- Purpose: senses a straightening elbow on a worn arm support. The forearm pushes it, and it turns a release lever.
- Datum: the inner face of the lever, at the feeler's hole.
- Lever: 4.8 mm thick with a 5.1 mm hole. An M5 × 14 screw comes from the outer side.
- Forearm: its middle passes 94 mm inboard of the datum. A bought foam grip, 10 mm bore and 55 mm long, must lie under it.
- Elbows differ between wearers, so the grip must be adjustable by 20 mm across its length without new parts.
- Load: up to 100 N sideways, anywhere on the grip.
- Rain, sap and knocks from branches.
- Yearly need: 20.

A cranked tube gives the adjustment with one screw. The grip's line stands 11.7 mm off the screw's axis, so turning the feeler moves the grip by up to 23 mm.

The tube is 10 mm across to suit the grip, with a 4 mm bore. It has two opposite bends of 20° on a 40 mm radius, between straights of 15, 20 and 56 mm. It reaches 117 mm inboard, and the last straight holds the whole 55 mm grip, from 62 to 117 mm, under the forearm's middle.

The worst push is at the tip: 100 N × 0.117 m = 11.7 N m. At the threaded end the section modulus is 92 mm³, so the stress is 127 MPa, about half of what 6061-T6 bears before it yields.

The end is drilled 14 mm deep and tapped M5 for 12 mm, straight into the bore. The screw uses 9.2 mm of that.

CAD program (FreeCAD, mm):

```python
"""Feeler."""

import math

import FreeCAD as App
import Part
from FreeCAD import Vector

TIE_D = 10
FEELER_RUNS, FEELER_BEND, FEELER_R = (15, 20, 56), 20, 40  # its three straights, from the lever, and the two bends between them
FEELER_THREAD = 12
FEELER_DRILLED = 14
TIE_BORE = 4


def feeler_path():
    """From the lever's face down along z, cranked toward +x."""
    bend = math.radians(FEELER_BEND)

    def along_bend(angle):
        return Vector(FEELER_R * (1 - math.cos(angle)), 0, -FEELER_R * math.sin(angle))

    start = Vector(0, 0, -FEELER_RUNS[0])
    first_mid = start + along_bend(bend / 2)
    first_end = start + along_bend(bend)
    second_start = first_end + Vector(math.sin(bend), 0, -math.cos(bend)) * FEELER_RUNS[1]
    # the second bend is the first one turned half round
    second_end = second_start + along_bend(bend)
    second_mid = second_end - along_bend(bend / 2)
    tip = second_end - Vector(0, 0, FEELER_RUNS[2])
    return Part.Wire([
        Part.LineSegment(Vector(), start).toShape(),
        Part.Arc(start, first_mid, first_end).toShape(),
        Part.LineSegment(first_end, second_start).toShape(),
        Part.Arc(second_start, second_mid, second_end).toShape(),
        Part.LineSegment(second_end, tip).toShape(),
    ])


def tube(radius):
    profile = Part.Wire([Part.makeCircle(radius)])
    return feeler_path().makePipeShell([profile], True, False)


down = Vector(0, 0, -1)
feeler = tube(TIE_D / 2).cut(tube(TIE_BORE / 2))
feeler = feeler.cut(Part.makeCylinder(2.1, FEELER_DRILLED, Vector(), down))
feeler = feeler.cut(Part.makeCylinder(2.5, FEELER_THREAD, Vector(), down))  # M5

result = feeler
Part.show(result)
```
